Design the underbody of a 37 g indoor quadcopter. Datum: floor midway between the rotors, nose to −y, z up, mm.

The upper body meets it at z 15.6; four 1.4 x 5 screws rise at (±13.8, −7.5) and (±13.8, 13.8). A 0.8 circuit board rests at z 14.8, with 1.2 locating holes at (11.2, −7.1) and (−10.6, 15.4). A nylon battery pack, 22 wide, z 5.1 to 14.5, y −11.9 to 17.7, upper side edges bevelled 1.5, slides in from the rear by hand; contacts push it back with 3.2 N, and damp swells it 0.8 %. A sensor board at z 4, with 1.2 holes at (±4.9, −2), looks down at (0, −6.6) and (0, −0.9). Rotor pods slide onto four diagonal arms between radii 36.4 and 41.5. Their necks are 5.3 wide inside, reach 3.7 below the joint, and have a catch window from radius 37.9 to 39.9. Just below the joint each neck has a key inside, 0.6 deep and 0.8 high: seen looking outward, on the left at the front left and rear right arms, on the right at the others. The upper body has three teeth, 0.8 deep, on each side of every arm, at radii 26.8, 29.8 and 32.8. A canopy tab 1.8 wide reaches down to z 11.6 at the nose, and two 3 mm infrared lamps look forward at x ±11, z 12.8. Lamps on the circuit board shine out through the arms around radius 29.4. 20,000 yearly.

The pack, two boards and four pods all take their places from this piece, so it's moulded in ABS, which changes size little in damp air. The walls are 0.9 mm, and the belly clears the floor by 1.3 mm.

The battery bay leaves 0.2 mm at each side. A tongue of its floor, 16 mm long and 1.25 mm thick, carries a hook 0.7 mm high that stands 0.45 mm behind the pack; 0.8 % of 29.6 mm is 0.24 mm, so a swollen pack still latches. Passing the hook strains the tongue by about 1.1 %. Lips over the pack's bevels hold it down. They leave it 0.3 mm, which is also its gap to the board, so a dry pack whose nose tips up can press on the board too, and the board's underside must stay bare there. Windows through the floor below them let a plain two-plate mould form them without slides.

Screw bosses end at z 14.8 and support the board, which two pegs locate. Each arm ends in half a spigot with one rib underneath. On that rib a barb, 0.3 mm high with a 30 degree back, clicks into the pod's window but is meant to let go by hand.

CAD program (build123d, mm):

```python
"""Lower shell."""

import functools
import math
from build123d import *

REACH = 47.5  # centre to rotor axis
ARMS = (-45, -135, 135, 45)  # front left, front right, rear right, rear left
SEAM = 15.6  # height at which the shells part
WALL = 0.9
THIN = 0.7  # nylon pieces
PLAY = 0.1  # a side, between mouldings that are laid together
DRAFT_ANGLE = 1.5
DRAFT = math.tan(math.radians(DRAFT_ANGLE))
CHEEK = (16.3, -18.9, -8, 10, (3.4, 2.2), 23.6, (8, 10, 5), 2.6, 0.04)
HAUNCH = (15, -4.5, 7, 20.1, (3.6, 4), 24.6, (9, 9, 3), 3, 0.14)
JAW = (*CHEEK[:5], 9.2, (3.5, 2.5, 3.5), 3, 0)
RUMP = (*HAUNCH[:5], 10, (3, 3, 3), 3, 0)
CHIN = (12.4, -22.4, -9.5, -2, (2.1, 2), 7.6, (4, 4.5, 3), 3, 0)
BLEND = {CHEEK: 1.5, HAUNCH: 4, JAW: 1, RUMP: 1.5}  # fillets at the arms' roots
ARM_HALF, ARM_UP, ARM_DOWN, ARM_END = 3.35, 3.6, 4.4, 36.3
ARM_WALL = 0.95
SLOT_FIRST, SLOT_PITCH, SLOTS, SLOT_WIDE, SLOT_SPINE = 27.6, 2.1, 4, 1.2, 1.1
SLOT_TIP, SLOT_SWEEP = 0.5, 1.3  # a slot narrows to this width over this length, leaning toward the body
SLOT_LOWER = 13.8
ARM_TAB_FIRST, ARM_TAB_PITCH, ARM_TABS, ARM_TAB_ROOT, ARM_TAB_TIP, ARM_TAB_DEEP = 26.8, 3, 3, 2.3, 0.9, 0.8
SPIGOT_END, SPIGOT, SPIGOT_CHAMFER = 41.4, THIN + 0.15, 0.3
SPIGOT_TIGHT, KEEL_RIB, FLANK_RIB = 0.045, 1.75, 0.9  # how far the ribs stand into the neck; their radii
FLANK_RIB_ANGLE = 20  # degrees from the upright
BARB_AT, BARB, BARB_HOLD, BARB_LEAD = 37.9, 0.3, 30, 20  # its foot, its catch, its two ramps in degrees
ARM_KEY = 0.8
NOSE_TAB_WIDE, NOSE_TAB_END = 1.8, 11.6
CLEAR = 1.6
POCKET = 3
REAR_SCREW_AT = 19.5  # along the rear arms
SHELL_SCREWS = [(13.8, -7.5), (-13.8, -7.5), *[(side * REAR_SCREW_AT / math.sqrt(2), REAR_SCREW_AT / math.sqrt(2)) for side in (-1, 1)]]
SHELL_SEAT = 13.7
TRAY_HALF, TRAY_FRONT, TRAY_REAR, TRAY_UNDER, TRAY_RIM, LID_TOP = 10.9, -11.9, 17.7, 5.1, 12.7, 14.5
PACK_DRAFT = 0.7
PACK_NOSE = 3
LID_BEVEL = 1.5
RIM_HALF = TRAY_HALF + (TRAY_RIM - TRAY_UNDER) * math.tan(math.radians(PACK_DRAFT))
GRIP_END = 26
BAY_PLAY, BAY_REAR, BAY_MOUTH = 0.2, 7, 0.5
BAY_HALF = TRAY_HALF + BAY_PLAY
LIP_PLAY, HOOK_PLAY = 0.3, 0.45  # over and behind the dry pack: its nylon case swells in room air
LIPS, LIP_TIP = [(-8.6, -5.6), (11.4, 16.6)], 9.9  # they lie over the pack's upper bevels, hold it down, and stop a pack that is turned round or over
LATCH_END, LATCH_ROOT, LATCH_TIP, LATCH_THICK = 23, 11, 8, 1.25  # a tongue of the bay's floor hooks behind the pack
HOOK = 0.7
HOOK_LEAD = 15
BELLY_HALF, BELLY_FRONT, BELLY_REAR, BELLY_UNDER, BELLY_CORNER = 8.3, -15, 2.6, 1.3, 4.4
SENSOR_Z = 4
FLOW_Y = -6.6
RANGE_Y = -0.9
SENSOR_PEGS, SENSOR_POSTS, PEG_HOLE = [(-4.9, -2), (4.9, -2)], [(-4.9, -8.2), (4.9, -8.2)], 1.2
BOARD = 0.8
BOARD_Z = SEAM - BOARD
BOARD_PEGS = [(11.2, -7.1), (-10.6, 15.4)]
DOME_X, DOME_Y, DOME_Z, DOME = 11, -14.7, 12.8, 3  # infrared lamps, T-1
CLOCKWISE = (True, False, True, False)


def along(angle, r, across=0.0, z=0.0):
    """A point on an arm: r from the centre, and across to its left."""
    return Vector(r, across, z).rotate(Axis.Z, angle)


def block(x0, x1, y0, y1, z0, z1):
    return Solid.make_box(x1 - x0, y1 - y0, z1 - z0, Plane((x0, y0, z0)))


def post(x, y, d, z0, z1, draft=1.0):
    """A round boss or hole, d across at z0, that narrows toward z1."""
    plane = Plane((x, y, z0), x_dir=(0.6, 0.8, 0), z_dir=(0, 0, z1 - z0))
    return Solid.make_cone(d / 2, d / 2 - abs(z1 - z0) * math.tan(math.radians(draft)), abs(z1 - z0), plane)


def turned(points, corners=()):
    """A profile of (radius, z) points turned about z; corners: (point's index, fillet radius)."""
    with BuildPart() as part:
        with BuildSketch(Plane.XZ) as profile:
            Polygon(*points, align=None)
            for k, radius in corners:
                fillet(profile.vertices().sort_by_distance((*points[k], 0))[0], radius)
        revolve(axis=Axis.Z)
    return part.part


def ring(z, half, front, waist, rear, full, tilt=0.0):
    """An outline of a dome, at height z where it is widest."""
    points = []
    for k in range(24):
        c, s = -math.sin(k * math.pi / 12), math.cos(k * math.pi / 12)
        n = full[s > 0]
        r = (abs(c) ** n + abs(s) ** n) ** (-1 / n)
        back = (rear - waist if s > 0 else waist - front) * r * s
        points.append((half * r * c, waist + back, z + tilt * back))
    return Wire([Edge.make_spline(points, periodic=True, parameters=list(range(25)))])


@functools.cache
def dome(sizes, inset=0.0):
    """A body that stands on the seam, or hangs from it; inset gives a face inside its wall."""
    half, front, waist, rear, plan, crown, rounding, n, tilt = sizes
    rings = []
    for k in range(11):
        c, s = math.cos(math.radians(8.4 * k)), math.sin(math.radians(8.4 * k))
        r = (c ** n + s ** n) ** (-1 / n)
        rise = (abs(crown - SEAM) - inset) * r * s
        side, fore, aft = (inset + (width - inset) * (1 - r * c) + DRAFT * rise for width in rounding)
        widest = waist + fore - (fore + aft) * (waist - front) / (rear - front)
        z = SEAM + math.copysign(rise, crown - SEAM) + tilt * r * s * (widest - waist)
        rings.append(ring(z, half - side, front + fore, widest, rear - aft, plan, tilt * r * s))
    return Solid.make_loft(rings)


def half_tube(start, end, way, inset=0.0):
    """The upper (way 1) or lower (way -1) half of an arm's section, solid, along x."""
    half, peak = way * (ARM_HALF - inset), SEAM + 2 * way * ((ARM_UP if way > 0 else ARM_DOWN) - inset)
    with BuildPart() as tube:
        with BuildSketch(Plane.YZ.offset(start)):
            with BuildLine():
                arc = Bezier((half, SEAM), (half, peak), (-half, peak), (-half, SEAM), weights=[3, 1, 1, 3])  # half an ellipse
                Line(arc @ 1, arc @ 0)
            make_face()
        extrude(amount=end - start)
    return tube.part.solid()


def spigot_ribs(way):
    """Two on the upper half, near its crown; one with the barb under the lower half."""
    def rib(radius, touch, out, barb=()):
        end = SPIGOT_END - SPIGOT_CHAMFER
        stations = [(ARM_END - 0.5, 0), *barb, (end - 0.7, 0), (end, -0.3)]  # along the arm, and how far it stands out there
        centre = touch + out * (SPIGOT_TIGHT - radius)
        return Solid.make_loft([Wire.make_circle(radius, Plane(centre + (r, 0, 0) + out * rise, x_dir=-out, z_dir=(1, 0, 0))) for r, rise in stations], ruled=True)

    if way > 0:
        half, high = ARM_HALF - THIN, ARM_UP - THIN
        outs = [Vector(0, 0, 1).rotate(Axis.X, side * FLANK_RIB_ANGLE) for side in (1, -1)]
        return [rib(FLANK_RIB, Vector(0, half ** 2 * out.Y, high ** 2 * out.Z) / math.hypot(half * out.Y, high * out.Z) + (0, 0, SEAM), out) for out in outs]
    rise = BARB - SPIGOT_TIGHT
    crest = BARB_AT + rise / math.tan(math.radians(BARB_HOLD))
    barb = [(BARB_AT, 0), (crest, rise), (crest + 0.4, rise), (crest + 0.4 + rise / math.tan(math.radians(BARB_LEAD)), 0)]
    return [rib(KEEL_RIB, Vector(0, 0, SEAM - ARM_DOWN + THIN), Vector(0, 0, -1), barb) & block(0, REACH, -ARM_HALF, ARM_HALF, 0, SEAM - ARM_KEY)]


def with_arms(sizes, angles, inset):
    """A dome with two half arms that are blended into it and end in spigots."""
    way = 1 if sizes[5] > SEAM else -1
    wall = inset * ARM_WALL / WALL
    arm, spigot = half_tube(9, ARM_END - inset, way, wall), half_tube(ARM_END - 2, SPIGOT_END + inset, way, SPIGOT + wall)
    if not inset:
        spigot = spigot.chamfer(SPIGOT_CHAMFER, None, [spigot.edges().group_by(Axis.X)[-1].sort_by(SortBy.LENGTH)[-1]]).fuse(*spigot_ribs(way))
    body = dome(sizes, inset).fuse(*(arm.rotate(Axis.Z, a) for a in angles)).solid()
    roots = [body.edges().sort_by(lambda e: (e @ 0.5 - along(a, 19, z=SEAM + 3.5 * way)).length)[0] for a in angles]
    return body.fillet(BLEND[sizes] + inset, roots).fuse(*(spigot.rotate(Axis.Z, a) for a in angles))


def trough(half, front, rear, under, top, corner, edge, draft=1.0):
    """A box that widens upward, with round corners and a round lower edge."""
    with BuildPart() as box:
        with BuildSketch(Plane.XY.offset(under)):
            with Locations((0, (front + rear) / 2)):
                RectangleRounded(2 * half, rear - front, corner)
        extrude(amount=top - under, taper=-draft)
        if edge:
            fillet(box.faces().sort_by(Axis.Z)[0].edges(), edge)
    return box.part.solid()


def bay(inset):
    """The battery's bay; its inner faces run out to the rear."""
    out = WALL - inset
    box = trough(BAY_HALF + out, TRAY_FRONT - out, GRIP_END + 12, TRAY_UNDER - out, SEAM if inset else 12, PACK_NOSE + BAY_PLAY + out, 0.6 + out, PACK_DRAFT)
    return box if inset == WALL else box & block(-20, 20, -20, BAY_REAR - inset, 0, SEAM)


@functools.cache
def lower_skin(inset=0.0):
    belly = trough(BELLY_HALF - inset, BELLY_FRONT + inset, BELLY_REAR - inset, BELLY_UNDER + inset, 11, BELLY_CORNER - inset, 1.5 - inset)
    return with_arms(JAW, ARMS[:2], inset).fuse(with_arms(RUMP, ARMS[2:], inset)).fuse(dome(CHIN, inset)).fuse(bay(inset)).fuse(belly)


def slots(z0, z1):
    """The light slots of all four arms: pointed toward the spine, round where they end on the side at z0, open toward z1."""
    half = SLOT_WIDE / 2
    with BuildPart() as slot:
        with BuildSketch(Plane.XY.offset(z0)):
            with BuildLine():
                tip = ThreePointArc((-half, SLOT_SPINE + SLOT_TIP / 2), (SLOT_TIP / 2 - half, SLOT_SPINE), (0.95 * SLOT_TIP - half, SLOT_SPINE + SLOT_TIP / 4))
                sweep = TangentArc((half, SLOT_SPINE + SLOT_SWEEP), tip @ 1, tangent=(0, -1))
                Polyline(sweep @ 0, (half, ARM_HALF + 1), (-half, ARM_HALF + 1), tip @ 0)
            make_face()
        extrude(amount=z1 - z0)
        fillet(slot.edges().filter_by(Axis.Y).filter_by_position(Axis.Z, z0, z0), 0.2)
        mirror(about=Plane.XZ)
    return [one.moved(Location((SLOT_FIRST + k * SLOT_PITCH, 0, 0))).rotate(Axis.Z, a) for a in ARMS for k in range(SLOTS) for one in slot.solids()]


def arm_tabs(play=0.0):
    """The teeth under each upper half arm; with play, the notches for them."""
    with BuildPart() as tabs:
        for y in (WALL / 2 - ARM_HALF, ARM_HALF - WALL / 2):
            with BuildSketch(Plane.XZ.offset(y)):
                with Locations(*[(ARM_TAB_FIRST + k * ARM_TAB_PITCH, SEAM) for k in range(ARM_TABS)]):
                    Polygon((-ARM_TAB_ROOT / 2 - play, 0), (-ARM_TAB_TIP / 2 - play, -ARM_TAB_DEEP - play),
                            (ARM_TAB_TIP / 2 + play, -ARM_TAB_DEEP - play), (ARM_TAB_ROOT / 2 + play, 0), align=None)
            extrude(amount=WALL if play else WALL / 2 - 0.02, both=True)
    return [tab.rotate(Axis.Z, a) for a in ARMS for tab in tabs.solids()]


def notch(plane, wide, deep, corner, long):
    """A U-shaped way through a wall: from the plane's origin, deep along its y and long along its z."""
    with BuildPart() as way:
        with BuildSketch(plane) as outline:
            Rectangle(wide, deep, align=(Align.CENTER, Align.MIN))
            fillet(outline.vertices().group_by(Axis.Y)[-1], corner)
        extrude(amount=long)
    return way.part


def nose_tab_way(play=0.0):
    return notch(Plane((0, -20.9, SEAM), (-1, 0, 0), (0, -1, 0)), NOSE_TAB_WIDE + 2 * play, SEAM - NOSE_TAB_END + play, 0.5, 3)


def lower_notches():
    """For the canopy's nose tab, the two infrared lamps, the arms' teeth and the pods' keys."""
    wide = DOME + 2 * PLAY
    lamps = [notch(Plane((x, DOME_Y - 0.5, SEAM), (-1, 0, 0), (0, -1, 0)), wide, SEAM - DOME_Z + wide / 2, wide / 2 - 0.05, 4.2) for x in (-DOME_X, DOME_X)]
    keys = [block(ARM_END, REACH, *sorted((0, ARM_HALF if clockwise else -ARM_HALF)), SEAM - ARM_KEY - 2 * PLAY, SEAM).rotate(Axis.Z, a) for a, clockwise in zip(ARMS, CLOCKWISE)]
    return [nose_tab_way(0.15), *lamps, *arm_tabs(PLAY), *keys]


def sensor_windows():
    return [post(0, FLOW_Y, 4.6, 0, 3), block(-2.8, 2.8, RANGE_Y - 1.5, RANGE_Y + 1.5, 0, 3)]


def screw_pockets():
    return [post(x, y, POCKET + 0.1, 8, SHELL_SEAT, 0.5) for x, y in SHELL_SCREWS]


def lip_windows():
    """Under each lip, down through the bay's floor, so that the mould needs no slide."""
    wall = RIM_HALF + BAY_PLAY
    under = lambda x: LID_TOP - LID_BEVEL + RIM_HALF - x + LIP_PLAY
    ways = []
    for y0, y1 in LIPS:
        with BuildPart() as way:
            with BuildSketch(Plane.XZ.offset(-y1)):
                Polygon((LIP_TIP - 0.6, 0), (wall + 0.15, 0), (wall + 0.03, under(wall)), (LIP_TIP, under(LIP_TIP)), (LIP_TIP - 0.3, under(LIP_TIP)), align=None)
            extrude(amount=y1 - y0)
            mirror(about=Plane.YZ)
        ways += way.solids()
    return ways


def bay_mouth():
    """The lead-in at the rear edge of the bay's floor and walls."""
    with BuildPart() as mouth:
        for y, out in ((BAY_REAR - 1.5, -0.05), (BAY_REAR + 0.05, BAY_MOUTH)):
            with BuildSketch(Plane.XZ.offset(-y)):
                with Locations((0, TRAY_UNDER - out)):
                    RectangleRounded(2 * (BAY_HALF + out), SEAM - TRAY_UNDER, 0.7 + out, align=(Align.CENTER, Align.MIN))
        loft(ruled=True)
    return mouth.part - block(-LATCH_ROOT / 2, LATCH_ROOT / 2, 0, LATCH_END, 0, TRAY_UNDER)


def latch():
    """Its hook stands square behind the pack; pressed down at its end, it lets go."""
    face = TRAY_REAR + HOOK_PLAY
    with BuildPart() as tongue:
        with BuildSketch(Plane.XY.offset(TRAY_UNDER)) as plan:
            side = [(LATCH_ROOT / 2, BELLY_REAR - WALL / 2), (LATCH_ROOT / 2, BAY_REAR), (LATCH_TIP / 2, LATCH_END)]
            Polygon(*side, *[(-x, y) for x, y in side[::-1]], align=None)
            fillet(plan.vertices().group_by(Axis.Y)[-1], 1.5)
        extrude(amount=-LATCH_THICK)
        with BuildSketch(Plane((0, face, TRAY_UNDER), x_dir=(0, 1, 0), z_dir=(1, 0, 0))):
            Polygon((0, 0), (0.5 + HOOK / math.tan(math.radians(HOOK_LEAD)), 0), (0.5, HOOK), (0, HOOK), align=None)
        extrude(amount=LATCH_TIP / 2 - 1, both=True)
    return tongue.part


bosses = [post(x, y, POCKET + 2 * WALL + 0.1, 8, BOARD_Z) for x, y in SHELL_SCREWS]
bosses += [block(min(x, 1.3 * x), max(x, 1.3 * x), y - 1.9, y + 1.9, 8, BOARD_Z) for x, y in SHELL_SCREWS[:2]]
bosses += [block(REAR_SCREW_AT - 1.3, REAR_SCREW_AT + 1.3, -3.5, 3.5, 8, BOARD_Z).rotate(Axis.Z, a) for a in ARMS[2:]]
lips = [block(*sorted((side * LIP_TIP, side * (BAY_HALF + 1.5))), y0, y1, 8, BOARD_Z) for y0, y1 in LIPS for side in (1, -1)]
with BuildPart() as shell:
    add(lower_skin())
    add(lower_skin(WALL).cut(*[boss - bay(WALL) for boss in bosses]).cut(*lips), mode=Mode.SUBTRACT)
    add(lip_windows() + [bay_mouth()], mode=Mode.SUBTRACT)
    add(screw_pockets(), mode=Mode.SUBTRACT)
    with Locations(*[(x, y, BOARD_Z) for x, y in SHELL_SCREWS]):
        Hole(CLEAR / 2, 2)
    add([post(x, y, 2.2, BELLY_UNDER + WALL / 2, SENSOR_Z) for x, y in SENSOR_PEGS + SENSOR_POSTS])
    with Locations(*[(x, y, SENSOR_Z) for x, y in SENSOR_PEGS], *[(x, y, BOARD_Z) for x, y in BOARD_PEGS]):
        add(turned([(0, 0), (PEG_HOLE / 2 - PLAY, 0), (PEG_HOLE / 2 - PLAY, BOARD - 0.3), (PEG_HOLE / 2 - 0.3, BOARD), (0, BOARD)]))
    add(latch())
    add(slots(SLOT_LOWER, 9) + lower_notches() + sensor_windows(), mode=Mode.SUBTRACT)

result = shell.part
```
